A hollow shaft is needed, 3,000 a year, to carry a robot joint's motor rotor and turn its gear at up to 3,000 rpm and 2.2 N m, while a 22 mm cable tube passes through it at joint speed. From the rear face of the front bearing (35 × 47 × 7 mm, shielded like the rear one), positions toward the rear are: rotor, 37 mm bore, 1 to 18.5 mm; rear bearing, 30 mm bore, 22.5 to 29.5; a brake collar up to 37.5; then a nut with an M30 × 1 thread, to 41.5. Toward the front, a 35 mm grease seal sits from 9.5 to 13.5 mm, and the gear's input part, 35.04 mm in bore, fits over the shaft from 16.5 to 20.5 and is held by four M3 screws on a 29 mm circle.

The cable tube fixes the inside: a 23 mm bore leaves 0.5 mm all round. The neighbours' bores fix the outside, so the wall is 3.5 mm at the rear. At the thread's root 2.2 N m makes less than 1 MPa, so fits and wear matter here, not strength.

It is turned from 42CrMo4, which can be hardened where the seal's lip runs, then ground there and on the bearing seats. These are 0.01 mm over size, for a light press.

A 40 mm collar, 1 mm wide, stops the front bearing on one side and the rotor on the other. The rotor's seat is 36.94 mm, which leaves 0.06 mm for glue.

Both bearing shoulders are stepped. The inner rings are only about 38.6 and 33.6 mm across, so a plain 40 mm collar and a rotor's seat that ran on to the rear bearing would turn only about 0.3 mm from the bearings' still shields. The collar's front face is therefore cut back by 0.5 mm outside 38 mm, and the last 2 mm before the rear bearing are turned down to 33 mm. That leaves about 0.8 and 2.3 mm to the shields.

The four M3 threads are only 4.8 mm deep. Their drill points end about 0.5 mm before the seal, so they do not weaken its track.

The part in build123d (millimetres):

```python
"""Large motor shaft. z points to the rear, and the front bearing's rear face is at z = -8.5."""

import math
from dataclasses import dataclass
from types import SimpleNamespace
from build123d import *

SHAFT_FIT = 0.01  # on the diameter of a bearing's ground seat: k5; the outer rings slide in H7
BOND = 0.06  # glue gap on the diameter
LEAD = 0.5  # lead-in chamfer
PITCH = {2.5: 0.45, 3: 0.5, 4: 0.7, 6: 1}
DRILL_POINT = 118
SEAM_PIN = (3, 8)
LIP_LAP = 1.5


def seam(d, screw, count, lead, length, turns=False):
    """Where two modules meet: a sleeve over a pilot, and a ring of radial screws under a rubber band. At a joint the band's lip lies beyond the screws."""
    heads = {4: 9.2, 3: 7}[screw]
    band_w = heads + LIP_LAP
    band_t, sleeve_t, screw_l = {4: (2.5, 4, 12), 3: (2, 3, 8)}[screw]
    return SimpleNamespace(d=d, screw=screw, screw_l=screw_l, count=count, lead=lead, band_w=band_w, sleeve_t=sleeve_t, turns=turns,
                           r=d / 2, floor_r=d / 2 - band_t, bore_r=d / 2 - band_t - sleeve_t,
                           screw_z=lead + (heads if turns else band_w) / 2, length=length)


PLATE_T = 7
PLATE_SPIGOT = 2
STATOR_WALL = 3  # the sleeve round a stator
DIAMOND_HEAD = 1
WAVE_H = 1
BOARD_T = 1.6
BOARD_PILLAR = 15
ANCHOR_R = 5
WHEEL_LIFT, WHEEL_T = 2, 1.5  # brake wheel
LINING_T = 0.5
FRICTION_T = 0.8
SHIM_T = 0.2
HUB_T = 5.5
GAP_SHIM_T = 1
SEAL_LEAD = 20


class Joint:
    """Sizes of one joint size. z runs from the output toward the cap; the side port crosses at z = 0 and points along +x."""

    def __init__(j, name):
        def pick(large, small):
            return large if name == "Large" else small

        j.name = name
        j.r = pick(59, 43)
        j.face = pick(80, 59)  # to the next link
        j.crown = pick(75, 60)
        j.rim = pick((2, 62), (7, 46))  # the trim's lower edge, opposite the port and over it
        j.skirt = pick((18, 65), (17, 49))  # its upper edge
        j.crown_round = pick(6, 5)
        j.bank_r, j.bank_h, j.badge_r = pick(((41.5, 45), 2, 38.5), ((28.5, 31.5), 1.5, 26.5))  # the crown's dish, and the disc that stands in it
        j.pillar_r = pick(50, 35)
        j.pillar_angles = pick((45, 135, 225, 315), (60, 180, 300))
        # At the loosest fit the seam holds 270 or 75 N m by friction: more than the brake lets through.
        j.seam = seam(2 * j.r, pick(4, 3), pick(16, 12), pick(5, 3), pick(15.5, 12.5), turns=True)
        j.mouth = j.seam.lead + j.seam.band_w - LIP_LAP - j.face
        j.labyrinth_z = j.seam.length + 0.8 - j.face

        # Walls and output flange
        j.wall = pick(4, 3)
        j.inner_r = j.r - j.wall
        j.cap_t = pick(2.4, 2)
        j.flange_z, j.dish_z, j.output_z = pick((-76, -70, -65), (-57, -52, -48))
        j.dish_r = pick(31, 22)
        j.pilot_r, j.pilot_h = pick((16, 10), (11, 8))
        j.output_screw, j.output_circle, j.output_pin = pick(((6, 16), 24, (5, 12)), ((4, 10), 17, SEAM_PIN))
        j.pin_head_d, j.pin_head_h = j.output_pin[0] + DIAMOND_HEAD, j.dish_z + j.output_pin[1] - j.output_z
        j.tube_seal = pick((25, 38, 7), (17, 28, 5))
        j.tube_r = j.tube_seal[0] / 2
        j.stem_r, j.tube_bore_r, j.tube_thread = pick((11, 8.5, 20), (7.5, 6, 14))
        j.flange_ring, j.gear_ring = pick(((35, 1.5), (75, 1.5)), ((25, 1), (55, 1.5)))  # O-rings that shut the grease in: bore, cord

        # Strain wave gear with its crossed roller bearing
        j.gear_size = pick("25, high torque", "17")
        j.gear_r, j.gear_z = pick((53.5, -25), (39, -18))
        j.spline_t, j.lug_t = pick((10, 6), (7, 3))
        j.spline_pilot_r, j.spline_pilot_h = pick((35, 3), (25, 2.5))
        j.cup_r = pick(31, 21.3)
        j.race_r, j.race_w, j.race_outer_r = pick((34, 15, 43), (24, 11, 31.5))
        j.output_seal = (2 * j.race_r, 2 * j.race_r + 8, 3)
        j.gear_screw, j.gear_circle = pick(((4, 25), 48), ((3, 16), 35.5))
        j.wave_screw, j.wave_circle = pick(((3, 10), 14.5), ((2.5, 8), 10.25))
        j.tube_seal_top = j.gear_z - j.spline_t - j.wave_screw[0] - 0.5
        j.track_top = j.tube_seal_top - (j.tube_r - j.stem_r) / math.tan(math.radians(SEAL_LEAD))

        # Motor, shaft and bearings
        j.bulkhead_t = pick(9, 6)
        j.front_bearing = pick((35, 47, 7), (25, 32, 4))
        j.rear_bearing = pick((30, 42, 7), (20, 32, 7))
        j.shaft_seal = pick((35, 42, 4), (25, 32, 4))
        j.seal_z = j.gear_z + j.spline_pilot_h
        j.spring_z = j.seal_z + j.shaft_seal[2] + pick(1.5, 1)
        j.front_z = j.spring_z + WAVE_H
        j.hub_z = j.front_z + j.front_bearing[2]
        j.shaft_z, j.shaft_bore_r = pick((-29, 11.5), (-21, 8))
        j.shoulder_r, j.rotor_bore_r, j.rotor_r = pick((20, 18.5, 31), (14, 12, 21.5))
        j.stator_r, j.stack_z, j.stack_h, j.coil_h = pick((42.5, -7.5, 17.5, 3.5), (30, -4.5, 10, 2))
        j.coil_r, j.slots, j.poles = pick((32.5, 24, 20), (23, 18, 16))
        j.hub_r = pick(27, 18.5)
        j.sleeve_r = j.stator_r + STATOR_WALL
        j.deck = pick(23, 17)  # top of the rear plate
        j.sleeve_z = j.deck - PLATE_T
        j.rear_z = j.sleeve_z - PLATE_SPIGOT
        # The rear bearing is held both ways and takes the wave generator's thrust; the front one floats on a light spring.
        j.clip_d, j.clip_t = pick((44.5, 1.75), (33.7, 1.2))  # groove to DIN 472
        j.preload_spring, j.preload_n = pick(((41, 46.5, 0.45), 40), ((28, 31.5, 0.25), 14))
        j.plate_r, j.plate_flat, j.board_flat = j.inner_r - 1, pick(45, 34), pick(44, 31.5)
        j.plate_screw, j.plate_circle, j.boss_r = pick(((4, 16), 46.5, 4.5), ((3, 16), 34.5, 4))
        j.lead_r, j.lead_angle = pick((38.5, 200), (28.5, 225))

        # Brake, encoders and board
        j.pin_r, j.pin_angle = pick((37, 90), (28, 105))
        j.spokes, j.spoke_root = pick((6, 12), (4, 11))  # at full speed the pin rises past the wheel's edge between two spokes
        # The wheel lies between two linings and slips at 2.2 or 0.7 N m: twice the heaviest load, and two thirds of what the gear bears for a moment.
        j.journal_r, j.friction_r = pick((17.45, 26), (12.45, 17.5))
        j.clutch_spring, j.clutch_n, j.shim = pick(((36, 45, 0.5), 126, (35, 45)), ((25.5, 32.5, 0.3), 60, (25, 35)))
        j.motor_code = pick((21, 26), (16, 20))
        j.output_code, j.carrier_flats = pick(((13.5, 17), 23), ((10.5, 14), 17))
        j.wheel_z = j.deck + WHEEL_LIFT
        j.friction_z = j.wheel_z + WHEEL_T + LINING_T
        j.flats_z = j.friction_z - 0.3
        j.nut_z = j.friction_z + (FRICTION_T + WAVE_H + SHIM_T)
        j.code_z = j.nut_z + HUB_T
        j.shaft_top = j.code_z - 1.5
        j.board_z = j.deck + BOARD_PILLAR
        j.board_top = j.board_z + BOARD_T
        j.carrier_z, j.carrier_top = j.shaft_top + 0.5, j.board_z - 0.5
        j.stem_top = j.shaft_top + 1
        j.thread_z = j.stem_top + GAP_SHIM_T
        j.gap_shim = (j.tube_thread, j.tube_thread + 2, GAP_SHIM_T)
        j.tube_top, j.board_hole_r = j.board_z + 0.3, j.tube_thread / 2 + 1  # the tube ends inside the board's hole, with 1.3 to spare along its axis
        j.anchor_l = j.board_hole_r + 4 - ANCHOR_R
        j.anchor_legs = [(j.anchor_l - 1.2, y) for y in (1.6, -1.6)]
        j.tie_h = pick(9, 3.7)
        j.cap_pillar = pick(25, 20)
        j.pad_z = j.board_top + j.cap_pillar

        # The air gaps are 62 across and 17.5 long, or 43 and 10: the motors' torques ask under 16 kPa there, which a shut housing can cool.
        # At 80 % efficiency the motors give 128 and 36 N m without end; the large gear, a high-torque type, bears 140.
        j.motor_nm, j.rated_nm, j.peak_nm, j.speed = pick((1.6, 125, 157, 180), (0.45, 36, 54, 225))
        j.grams = pick(dict(stator=455, rotor=195, inner=300, outer=570, spline=440, cup=70, wave=170),
                       dict(stator=130, rotor=68, inner=110, outer=220, spline=170, cup=30, wave=65))


LARGE = Joint("Large")


def polar(r, angle):
    return r * math.cos(math.radians(angle)), r * math.sin(math.radians(angle))


def spaced(count):
    """Even angles that straddle +x."""
    return [(k + 0.5) * 360 / count for k in range(count)]


def half_section(*corners):
    """A sketch through corners (r, z). A third number chamfers its corner, or rounds it if it is negative."""
    with BuildSketch() as sketch:
        Polygon(*[c[:2] for c in corners], align=None)
        for r, z, size in (c for c in corners if len(c) == 3):
            corner = sketch.vertices().sort_by_distance((r, z, 0))[0]
            if size > 0:
                chamfer(corner, size)
            else:
                fillet(corner, -size)
    return Plane.XZ * sketch.sketch


def revolved(*corners, on=Plane.XY, mode=Mode.ADD):
    revolve(on * half_section(*corners), Axis(on.origin, on.z_dir), mode=mode)


@dataclass
class Holes:
    """A pattern of like holes. Each place is a mouth, with z pointing out of the work."""
    name: str
    kind: str  # drill, tap or ream
    d: float
    depth: float
    places: list
    through: bool = False
    fine: float = 0  # a pitch that isn't coarse
    sink: float = 0
    counterbore: tuple = ()

    @property
    def pitch(self):
        return self.fine or PITCH[self.d]

    @property
    def mouth_d(self):
        return self.counterbore[0] if self.counterbore else self.d

    @property
    def drill_d(self):
        return self.d - (self.pitch if self.kind == "tap" else 0.2 if self.kind == "ream" else 0)

    @property
    def drill_depth(self):
        return self.depth + (0 if self.through or self.kind == "drill" else 2 * self.pitch if self.kind == "tap" else 0.7)

    @property
    def point(self):
        return self.drill_d / 2 / math.tan(math.radians(DRILL_POINT / 2))


def drilled(*patterns):
    for h in patterns:
        r, core, above = h.d / 2, h.drill_d / 2, 0.2
        wide = h.mouth_d / 2
        mouth = [(h.sink / 2 + above, above), (wide, wide - h.sink / 2)] if h.sink else [(wide, above)]
        if h.counterbore:
            mouth += [(wide, -h.counterbore[1]), (r, -h.counterbore[1])]
        end = [(0, -h.depth)] if h.through else [(0, -h.drill_depth - h.point)]
        if not h.through and h.kind != "drill":
            end = [(core, -h.depth), (core, -h.drill_depth), *end]
        tool = Solid.revolve(half_section((0, above), *mouth, (r, -h.depth), *end).face(), 360, Axis.Z)
        add([place * tool for place in h.places], mode=Mode.SUBTRACT)


def down(points, z):
    return [Pos(x, y, z) * Rot(180, 0, 0) for x, y in points]


def circle(r, angles):
    return [polar(r, a) for a in angles]


def shaft_holes(j):
    """Their threads end below the seal's hardened track."""
    return Holes("wave generator screws", "tap", j.wave_screw[0], 4.8, down(circle(j.wave_circle, spaced(4)), j.shaft_z))


j = LARGE

front, rear, end = (j.front_bearing[0] + SHAFT_FIT) / 2, (j.rear_bearing[0] + SHAFT_FIT) / 2, j.rear_bearing[0] / 2
seat_top = j.rear_z + j.rear_bearing[2] - LEAD
front_land, rear_land = 19, 16.5  # radii of the bearings' shoulders, lower than their inner rings
front_step, rear_step = 0.5, 2  # lengths of these shoulders, which keep the wider parts off the still shields
with BuildPart() as part:
    revolved((j.shaft_bore_r, j.shaft_z, 0.3), (front, j.shaft_z, LEAD), (front, j.hub_z), (front_land, j.hub_z), (front_land, j.hub_z + front_step),
             (j.shoulder_r, j.hub_z + front_step), (j.shoulder_r, j.stack_z),
             (j.rotor_bore_r - BOND / 2, j.stack_z), (j.rotor_bore_r - BOND / 2, j.rear_z - rear_step, LEAD),
             (rear_land, j.rear_z - rear_step), (rear_land, j.rear_z), (rear, j.rear_z), (rear, seat_top), (end, seat_top + LEAD),
             (end, j.shaft_top, 0.8), (j.shaft_bore_r, j.shaft_top, 0.3))
    drilled(shaft_holes(j))

result = part.part
```
